Five gear stems in a toy rover, 500,000 a year, need something on their ends to keep them or their gears from sliding out. Each stem ends in a shoulder 3 mm across with a pin beyond it, 2.0 mm thick and 2.2 mm long, and what must be held back is a face round a 3.2 mm hole. Measured from the stem's axis, the nearest wall is 2.4 mm away at four places; at the fifth, there is 2.8 mm of length beyond the shoulder. A child fits them by hand, and they carry little more than a small gear's weight.

One plain ring serves all five places. At 4.4 mm across it covers the 3.2 mm hole by 0.6 mm all round and still clears the nearest wall by 0.2 mm. Its 2.3 mm length covers the whole pin and leaves 0.5 mm at the tightest place.

It is pressed on until it meets the shoulder, so the stem's length sets the gear's play and not the child's push.

The hole goes right through and is a hexagon 1.94 mm across flats. The flats crush on the 2.0 mm pin, which evens out small errors in size without stretching the ring. A cone at the end that meets the shoulder starts the pin.

ABS is enough for so small a load. The mould parts round the middle, and a pin gate is on the free end, away from the face that rubs. Its stub has 0.5 mm of room there even at the tightest place; on the side it could scrape the wall 0.2 mm away.

CAD program (CadQuery, mm):

```python
"""Collar. Its free end is at z = 0; the end that meets the stem's shoulder is at z = 2.3."""

from math import sqrt
import cadquery as cq

MEDIUM_GRIP = 0.06
COLLAR_R = 2.2
COLLAR_L = 2.3
COLLAR_PIN_D = 2


def crush_hole(d, mouth, floor, grip):
    """A six-sided hole for a round pin of that diameter: the flats crush, and the wall round them isn't stretched."""
    lead = 0.35 if floor > mouth else -0.35
    flats = (
        cq.Workplane("XY", origin=(0, 0, mouth))
        .polygon(6, 2 * (d - grip) / sqrt(3))
        .extrude(floor - mouth)
    )
    funnel = (
        cq.Workplane("XZ")
        .polyline([(0, mouth), (d * 0.58 + 0.05, mouth), (d / 2 - 0.1, mouth + lead), (0, mouth + lead)])
        .close()
        .revolve(360, (0, 0, 0), (0, 1, 0))
    )
    return flats.union(funnel)


collar = (
    cq.Workplane("XY")
    .circle(COLLAR_R)
    .extrude(COLLAR_L)
    .cut(crush_hole(COLLAR_PIN_D, COLLAR_L, 0, MEDIUM_GRIP))
)

result = collar
```
